Two hinges of a thumb prosthesis each turn on a hardened steel shoulder screw of 3.79 mm. Each screw passes through a steel barrel with a bore of 4.5 mm, 6.6 mm long and 5.6 mm or more across. The bearing for it goes in as two equal pieces, one from each end.

- Datum is the barrel's end face. The next steel face is 0.35 mm away, and 0.05 mm of that must remain as end play.
- The piece takes side thrust as well as radial load.
- It must stay put in the barrel and be replaceable.
- Worst radial load on one piece: 165 N in daily use, about 2 kN once.
- Swing of about 50°, up to twice a second, greased once a year.
- Sweat and hand washing.
- 1,200 pieces a year.

With slow swinging, yearly grease and washing, a plain bronze bush suits better than anything with rollers. I turn it from phosphor bronze bar.

The sleeve is 3.2 mm long, so two of them nearly fill the 6.6 mm barrel and leave 0.2 mm between them for grease. Pressure is 165 / (3.2 × 3.79) = 14 MPa in daily use and about 165 MPa at the single 2 kN load.

Outside it is 4.525 mm, a press of 0.025 mm in the barrel. The bore is 3.85 mm, which leaves a wall of 0.34 mm. A flange of 5.3 mm by 0.3 mm takes the thrust, keeps within the barrel's edge and leaves 0.05 mm of play, so no loose washer is needed. A lead-in on the sleeve's end starts it straight.

The part in OpenSCAD (millimetres):

```openscad
// Pivot bush.

$fn = 96;

bush_d = 4.5;
bush_bore = 3.85;
bush_press = 0.025;  // one from each side of a lug; their flanges take the thrust
bush_l = 3.2;
flange_d = 5.3;
flange_t = 0.3;
lead_in = 0.3;
lead_angle = 30;  // the sleeve's end takes half this flare, about 16 degrees a side; the bore's mouth is cut at 45
lead_flare = lead_in * tan(lead_angle);

r = (bush_d + bush_press) / 2;
hole = bush_bore / 2;

rotate_extrude()
    polygon([
        [hole, -bush_l],
        [r - lead_flare / 2, -bush_l],
        [r, lead_in - bush_l],
        [r, 0],
        [flange_d / 2, 0],
        [flange_d / 2, flange_t],
        [hole + lead_in, flange_t],
        [hole, flange_t - lead_in]
    ]);
```
